- Backing for a wet adhesive film on a crawler's foot. It takes the pull from a small central joint and passes it to the whole film.
- Datum: the pad's centre, on the backing's lower face.
- Above: film 14 × 14 mm, 0.25 mm thick, to be supported right to its edges.
- Below: a foam disc, 5 mm across and 2 mm thick, at the centre, inside a ring of open-cell sponge 13 mm square.
- Loads: 0.29 N of pull; 0.11 N sideways, acting at the disc's mid-height. The further that is from the film, the more it peels.
- Water runs over the film, and soaked-up water is weight the robot must hold.
- Twenty needed a year.

Two needs pull against each other. A thick backing spreads the central pull better, but it moves the side force further from the film. At 2 mm, the lever from the disc's middle to the film's face is 1 + 2 + 0.25 = 3.25 mm. At 4 mm it would be 5.25 mm, and the same side force would peel about 60 % harder.

Closed-cell foam follows uneven tissue but doesn't soak. An open-cell piece of this size could take up nearly 0.4 g of water, and the backing also shields the open sponge behind it.

The outline is the film's, 14 mm square, so no edge hangs free. A 0.5 mm radius takes the points off the corners. It is cut straight from sheet.

CAD program (FreeCAD, mm):

```python
"""Facing."""

import FreeCAD as App
import Part
from FreeCAD import Vector

PAD_SIDE = 14
FACING_THICK = 2
SOFT_CORNER = 0.5
length = PAD_SIDE
width = PAD_SIDE
corner = SOFT_CORNER
thick = FACING_THICK

sheet = Part.makeBox(length, width, thick, Vector(-length / 2, -width / 2, 0))
upright_edges = [e for e in sheet.Edges if e.BoundBox.ZLength > thick / 2]
sheet = sheet.makeFillet(corner, upright_edges)

result = sheet
Part.show(result)
```
